One plate joins everything on a filament printer's moving head. 150 a year.

Datum: nozzle tip, (x right, z up) in mm. The plate's front face lies 14 behind it.

- Behind: rail carriage, four M4 on 26 x 26 about (0, 154); belt seat, two M4 at (±12, 197.7); feed motor, pilot 22 at (9, 86), four M3 on a 28 circle; probe bracket, M3 at (-32, 64) and (-20, 64).
- In front: extruder body, flat against the plate from z = 60 to 114, M4 at (23, 67) and (23, 107); cable bracket, M4 at (-29.5, 178) and (-29.5, 196).
- Sides: a fan bracket 80 wide inside, M3 at z = 74 and 84. Travel buffers strike the sides at z = 154 and 174.
- Load: when the gantry accelerates, 23 N fore and aft at the feed motor's axis. Layers are 0.2 mm, so the nozzle must hardly move.
- Air at 70 °C.

Nearly every position is given, so what I choose is the plate's thickness, its ends and which holes are threaded. It is a flat 6061 plate, 80 x 146 x 6 mm, milled because the sides need holes too, and anodised.

Thickness decides how far the nozzle swings. The feed axis hangs 55 mm below the lower carriage screws, and the nozzle 86 mm lower still. The tip moves about 23 x 55² x (55/3 + 86/2) / (69,000 x 1440) = 0.04 mm. At 3 mm thick it would be eight times as much, more than a layer. Also, 6 mm leaves 1.5 mm of metal on each side of the M3 threads in the edges.

The plate runs from z = 58, just under the extruder body, to 204, just over the belt seat.

The feed motor's screws are countersunk, because the extruder body lies flat over them. Carriage and belt seat have their own threads, so they get clearance holes. The body and the brackets are screwed into the plate.

The part in FreeCAD (millimetres):

```python
"""Head plate."""

import math
import FreeCAD as App
import Part
from FreeCAD import Vector

CLEAR = {3: 3.4, 4: 4.5, 5: 5.5, 6: 6.6}  # clearance holes, ISO 273 medium
PAD_T = 10
FRAME_TOP = 1358
NOZZLE = (600, -500, 1280)  # the tip's place in the whole printer; the plate is drawn about the tip
BELTS = {3: (0.38, 1.2, 1.28, 1.9, 1.2, 1.3), 5: (0.57, 1.75, 2.16, 3.1, 1.5, 2)}
MOTOR_TEETH = 24
BLOCK_H = 28
BLOCK_HOLES = 26
BEAM_H = 60
END_PLATE_T = 8
X_PULLEY_RISE = 61
RAIL_Z = FRAME_TOP + PAD_T
BEAM_Z = RAIL_Z + BLOCK_H + END_PLATE_T
BEAM_MID = BEAM_Z + BEAM_H / 2
HEAD_W, HEAD_T, HEAD_Y, HEAD_ZS = 80, 6, 14, (58, 204)
FEED_Z = 86
FEED_TEETH = 18
FEED_PCD = 28
FEED_PILOT = 22
FEED_X = FEED_TEETH / 2
BODY_SCREWS = ((23, 67), (23, 107))
SEAT_SCREWS = (-12, 12)
SEAT_T = 10
SHROUD_SCREWS = (74, 84)
SHROUD_HOLE_DEEP = 8
PROBE_SCREWS = ((-32, 64), (-20, 64))
HEAD_ARM_SCREWS = ((-29.5, 178), (-29.5, 196))
YP = Vector(0, 1, 0)
BOTH = (-1, 1)


def four(a, b, u=0, v=0):
    """The corners of a rectangle a by b about (u, v)."""
    return [(u + i * a / 2, v + j * b / 2) for i in BOTH for j in BOTH]


def circle_of(d, u=0, v=0, angles=(45, 135, 225, 315)):
    return [(u + d / 2 * math.cos(math.radians(a)), v + d / 2 * math.sin(math.radians(a))) for a in angles]


def drill(shape, d, depth, points, way):
    return shape.cut([Part.makeCylinder(d / 2, depth, p, way) for p in points])


def countersink(shape, thread, depth, points, way):
    """Clearance holes for ISO 10642 screws."""
    shape = drill(shape, CLEAR[thread], depth, points, way)
    return shape.cut([Part.makeCone(1.12 * thread, thread / 2, 0.62 * thread, p, way) for p in points])


def pulley_radius(teeth, pitch):
    return teeth * pitch / (2 * math.pi) - BELTS[pitch][0]


SEAT_TOP = BEAM_MID + X_PULLEY_RISE - pulley_radius(MOTOR_TEETH, 3) - BELTS[3][1] - NOZZLE[2]

p = Part.makeBox(HEAD_W, HEAD_T, HEAD_ZS[1] - HEAD_ZS[0], Vector(-HEAD_W / 2, HEAD_Y, HEAD_ZS[0]))
p = drill(p, CLEAR[4], HEAD_T, [Vector(x, HEAD_Y, z) for x, z in four(BLOCK_HOLES, BLOCK_HOLES, 0, BEAM_MID - NOZZLE[2])], YP)  # square block 15
p = drill(p, CLEAR[4], HEAD_T, [Vector(x, HEAD_Y, SEAT_TOP - SEAT_T / 2) for x in SEAT_SCREWS], YP)
p = drill(p, FEED_PILOT, HEAD_T, [Vector(FEED_X, HEAD_Y, FEED_Z)], YP)
p = countersink(p, 3, HEAD_T, [Vector(x, HEAD_Y, z) for x, z in circle_of(FEED_PCD, FEED_X, FEED_Z)], YP)
p = drill(p, 4, HEAD_T, [Vector(x, HEAD_Y, z) for x, z in BODY_SCREWS], YP)
p = drill(p, 4, HEAD_T, [Vector(x, HEAD_Y, z) for x, z in HEAD_ARM_SCREWS], YP)
p = drill(p, 3, HEAD_T, [Vector(x, HEAD_Y, z) for x, z in PROBE_SCREWS], YP)
for s in BOTH:
    p = drill(p, 3, SHROUD_HOLE_DEEP, [Vector(s * HEAD_W / 2, HEAD_Y + HEAD_T / 2, z) for z in SHROUD_SCREWS], Vector(-s, 0, 0))

result = p
Part.show(result)
```
